Water has to get from the filter chamber of a pool robot to its axial impeller, past the motor's tower. Datum: the pump's axis, y rearward, z up from the ground line.

- Sealed box's cover: flat at z 128, with bosses for 2.9 mm screws at (±66.5, -23) and (±66.5, 17). Three ribs on it locate the duct: two inside at x ±55.5 to 57.5, and one across the front up to y -43.3. The flat ends at y 27.5; from there a flange at z 108 and two gussets at x ±59, up to z 128, run on to about 1 mm from the chamber.
- Motor tower: 51 mm across, 63 mm over four screw ears, top plate at z 159.5, then a seal neck 21 mm across up to z 170.5.
- Filter chamber: front wall at y 40.6 at the deck, leaning 1° so that its foot stands further forward; deck at z 164.2; port 115 mm wide from z 109 up to z 160.
- Impeller: 58 mm on a 13 mm hub, blades from z 177 to 189; the tower may lean 0.3 mm under water pressure, and the motor may sit 0.25 mm off centre on it.
- Outlet grille: sits on the duct at z 194. It turns in by four hooks, 90° apart from 45°, radius 32.9 to 36 mm, upper faces at z 191.4, and needs something to hook under.

15 m³/h. Pool water; 20,000 a year.

One ABS moulding does both jobs: a cowl over the tower, open toward the port, and the impeller's bore on top of it. That way nothing has to be aligned between them.

The bore is 60 mm, 1 mm clear of the blades. The tower's lean takes 0.3 mm of that, the motor's play on the tower 0.25 mm and the duct's screws' play in their 3.3 mm holes 0.2 mm, which leaves 0.25 mm. Below it a bell widens to 75 mm at the cowl's roof. Between the bell's lip and the tower's plate the water has about 2π × 30.7 × 12.7 = 2,450 mm², less the four screw ears, against 2,690 mm² at the impeller, so it speeds up a little there.

The cowl is 120 mm wide with 2.2 mm walls and large front corners. Its rear edge stops 0.5 mm short of the chamber and its roof laps 0.6 mm over the deck. The joint has no seal and leaks a little. Four ears take the screws.

Four lugs at the top, 2.5 mm thick, hold the grille's hooks. The core forms cowl and bore; two slides form the bell's outside under the lugs.

CAD program (CadQuery, mm):

```python
"""Duct."""

from math import radians, tan
import cadquery as cq

SIDES = (-1, 1)
DRAFT = 1
CLEAR_S = 3.3
PUMP_Y = -27
CHAMBER_Y = (13.6, 172.4)
DECK_Z = 164.2
BOX_TOP = 128
DUCT_BORE = 60
DUCT_WALL = 2.2
DUCT_Z = (175, 194)
BELL_R = 37.5
COWL_X, COWL_FRONT, COWL_ROOF, COWL_SCREWS = 60, -70, DECK_Z + 0.2, [(66.5, -10), (66.5, -50)]


def lean(height, angle=DRAFT):
    return abs(height) * tan(radians(angle))


LUG_Z, LUG_ANGLES = DUCT_Z[1] - 2.5, (45, 135, 225, 315)


def cowl_body(depth=0.0):
    """The cowl over the pump motor's tower, or the room so far within it; it is open toward the chamber."""
    y0, y1 = COWL_FRONT - PUMP_Y, 80
    height = COWL_ROOF + DUCT_WALL - BOX_TOP

    def level(inset):
        return cq.Sketch().rect(2 * (COWL_X - inset), y1 - y0 - 2 * inset).vertices().fillet(30 - inset)

    body = (
        cq.Workplane("XY", origin=(0, (y0 + y1) / 2, BOX_TOP - depth))
        .placeSketch(level(depth), level(depth + lean(height)).moved(cq.Location((0, 0, height))))
        .loft(ruled=True)
    )
    return body.faces(">Z").edges().fillet(depth / 2) if depth else body


def bell(depth=0.0):
    """The duct's bore with its bell mouth, or a body that lies so far outside it."""
    (z0, z1), r = DUCT_Z, DUCT_BORE / 2 + depth
    return (
        cq.Workplane("XZ")
        .polyline([
            (0, COWL_ROOF - 1 + depth),
            (BELL_R + depth, COWL_ROOF - 1 + depth),
            (BELL_R + depth, COWL_ROOF + depth),
            (r + 0.25, z0 + depth / 3),
            (r, z1),
            (0, z1),
        ])
        .close()
        .revolve(360, (0, 0, 0), (0, 1, 0))
    )


def behind_cowl():
    """The chamber's front wall, with play, and the room above its deck, on to which the cowl's roof laps."""
    face = CHAMBER_Y[0] - PUMP_Y - 0.5
    low = (face - lean(DECK_Z - BOX_TOP), BOX_TOP - 1)
    return (
        cq.Workplane("YZ", origin=(-70, 0, 0))
        .polyline([low, (face, COWL_ROOF), (face + 1.1, COWL_ROOF), (face + 1.1, 170), (90, 170), (90, low[1])])
        .close()
        .extrude(140)
    )


def make_duct():
    """Leads the water from the chamber's port, round the pump motor's tower, to the impeller.
    The origin is on the pump's axis; CHAMBER_Y, COWL_FRONT and COWL_SCREWS count from the robot's middle, 27 mm behind it, hence the shift by PUMP_Y."""
    z1, r = DUCT_Z[1], DUCT_BORE / 2
    screws = [(s * x, y - PUMP_Y) for x, y in COWL_SCREWS for s in SIDES]
    ears = (
        cq.Workplane("XY", origin=(0, 0, BOX_TOP))
        .pushPoints([(s * (x - 3), y - PUMP_Y) for x, y in COWL_SCREWS for s in SIDES])
        .rect(15, 10)
        .extrude(2.4)
    )
    lug = (
        cq.Workplane("XZ")
        .polyline([(r + 1, LUG_Z), (r + 6, LUG_Z), (r + 6, z1), (r + 1, z1)])
        .close()
        .revolve(14, (0, 0, 0), (0, 1, 0))
    )
    holes = (
        cq.Workplane("XY", origin=(0, 0, BOX_TOP - 1))
        .pushPoints(screws)
        .circle(CLEAR_S / 2)
        .extrude(4)
    )

    duct = cowl_body().union(bell(DUCT_WALL)).union(ears)
    for a in LUG_ANGLES:
        duct = duct.union(lug.rotate((0, 0, 0), (0, 0, 1), a - 7))
    return duct.cut(cowl_body(DUCT_WALL)).cut(bell()).cut(behind_cowl()).cut(holes)


result = make_duct()
```
